Please cover the drive chain on a mowing robot's leg, against fingers, grass and stones. Up and down are from the wheel's axle; "out" is from the leg's back. All in mm.

- Leg outline: 90 wide at 95 below the axle, widening at 50° to 178, then straight up. Its side walls reach 48 out. Round the foot there is only a strip 26 deep.
- The chain runs to 58 out; the tyre's side wall is at 93.
- A 134 hub turns through the guard.
- Fixings: an M6 post ending 66 out, 250 up; M6 threads in both side walls, 12 below and 24 above the axle, 32 out.
- A cap takes over from 310 up. On the pinion's axis, 327 up, a 16 screw head sticks out to 74, on a 44 washer that reaches 64. The leg slides to tighten the chain, so this axis can lie 324 to 337 up.
- A hub shroud will sit on the guard's face, up to 37 above the axle.

It must come off for chain work. 120 a year, painted, as the leg is.

I make it a shallow tray of 2 mm S235, laser cut, with five edges folded back: two sides, two slopes and the foot. Neighbouring folds stop short of each other at the corners, so a plain press brake can make them.

The face rests on the post, at 66 to 68 out. That clears the chain by 8 mm, the pinion's washer by 2 and the tyre by 25. The sides go over the leg with 1 mm play each and reach back to 16 out, so they overlap its walls by 32. At the foot the strip is shallower, so those three folds are 8 mm deeper and still overlap it by 18.

Folding holds the widths of leg and guard to about ±0.5 each, and their paint takes another 0.3, so a tight pair needs 1.3 mm in all. It has 2, which leaves 0.7; with only 0.2 a side it would jam by 0.9. The side screws draw the sheet in.

The hub gets a 137 mm hole, 1.5 mm clear all round, which leaves grass little way in. A loose pair has 2 + 1 - 0.3 = 2.7 mm play in all and can sit 1.35 off centre, so centre the hole on the hub before you tighten the side screws, and tighten them evenly. The face ends 322 up, 12 mm under the cap, with a 26 mm round notch for the pinion's screw head, which it still clears by 2 mm with the axis at its lowest. Five M6 screws hold the guard.

The model, in FreeCAD:

```python
"""Chain guard. x runs across the leg, y up from the axle, and z out from the inside of the guard's face, which is 66 out from the leg's back.
GUARD_X and GUARD_SCREW_X count from the robot's centre plane, which is 490 behind the leg's back."""

import FreeCAD as App
import Part
from FreeCAD import Vector
from math import radians, tan

LEG_HALF = 89
LEG_FOOT = (45, -95, 50)
GUARD_X, GUARD_T, GUARD_DEPTH, GUARD_TOP, GUARD_POST = 558, 2, 52, 322, 250
GUARD_SCREW_X, GUARD_SCREW_U, GUARD_PLAY = 522, (-12, 24), 1  # play a side, for folding and paint
CHAIN_CENTRES = 327
HUB_D = 134
CLEAR = {6: 6.6}
UP = Vector(0, 0, 1)


def plate(points, direction):
    return Part.Face(Part.makePolygon(points + points[:1])).extrude(direction)


def flange(a, b, t, leg):
    """Folds a flange square down from the edge a-b of a sheet that lies to its left, with an inside radius of t.
    leg is its outline as (out, along) from a's end to b's."""
    along = (b - a).normalize()
    normal = along.cross(UP)
    section = Part.Face(Part.makePolygon([a, b, b + UP * t, a + UP * t, a]))
    bend = section.revolve(a - UP * t, along, 90)
    start = a + normal * t - UP * t
    points = [start - UP * out + along * way for out, way in leg]
    return [bend, plate(points, normal * t)]


def rim(corners, t, legs, relief):
    """Folds mitred flanges along an open run of corners, each stopped short of its neighbours by the relief."""
    ways = [(b - a).normalize() for a, b in zip(corners, corners[1:])]
    mitres = [0] + [tan(u.getAngle(v) / 2) for u, v in zip(ways, ways[1:])] + [0]
    folds = []
    for k, (way, leg) in enumerate(zip(ways, legs)):
        a = corners[k] + way * (relief if k > 0 else 0)
        b = corners[k + 1] - way * (relief if k < len(ways) - 1 else 0)
        width = (b - a).Length
        first, last = -t * mitres[k], width + t * mitres[k + 1]
        folds += flange(a, b, t, [(0, 0), (t, first), (leg, first), (leg, last), (t, last), (0, width)])
    return folds


def leg_outline(inset, top):
    """From top down one flank, round the foot and up the other, inset from the leg's outside."""
    toe, sole, slope = LEG_FOOT
    knee = sole + (LEG_HALF - toe) * tan(radians(slope))
    half = [(toe - inset * tan(radians(slope / 2)), sole + inset),
            (LEG_HALF - inset, knee + inset * tan(radians(45 - slope / 2))),
            (LEG_HALF - inset, top)]
    return [Vector(-w, u, 0) for w, u in half[::-1]] + [Vector(w, u, 0) for w, u in half]


def make_chain_guard():
    corners, leg = leg_outline(GUARD_T - GUARD_PLAY, GUARD_TOP), GUARD_DEPTH - 2 * GUARD_T
    folds = rim(corners, GUARD_T, [leg, leg + 8, leg + 8, leg + 8, leg], 0.5)
    part = plate(corners, UP * GUARD_T).multiFuse(folds).removeSplitter()
    holes = [
        Part.makeCylinder((HUB_D + 3) / 2, GUARD_T),
        Part.makeCylinder(26 / 2, GUARD_T, Vector(0, CHAIN_CENTRES, 0)),  # room for the pinion's screw
        Part.makeCylinder(CLEAR[6] / 2, GUARD_T, Vector(0, GUARD_POST, 0)),
    ]
    for u in GUARD_SCREW_U:
        base = Vector(-100, u, GUARD_SCREW_X - GUARD_X + GUARD_T)
        holes.append(Part.makeCylinder(CLEAR[6] / 2, 200, base, Vector(1, 0, 0)))
    return part.cut(holes)


result = make_chain_guard()
Part.show(result)
```
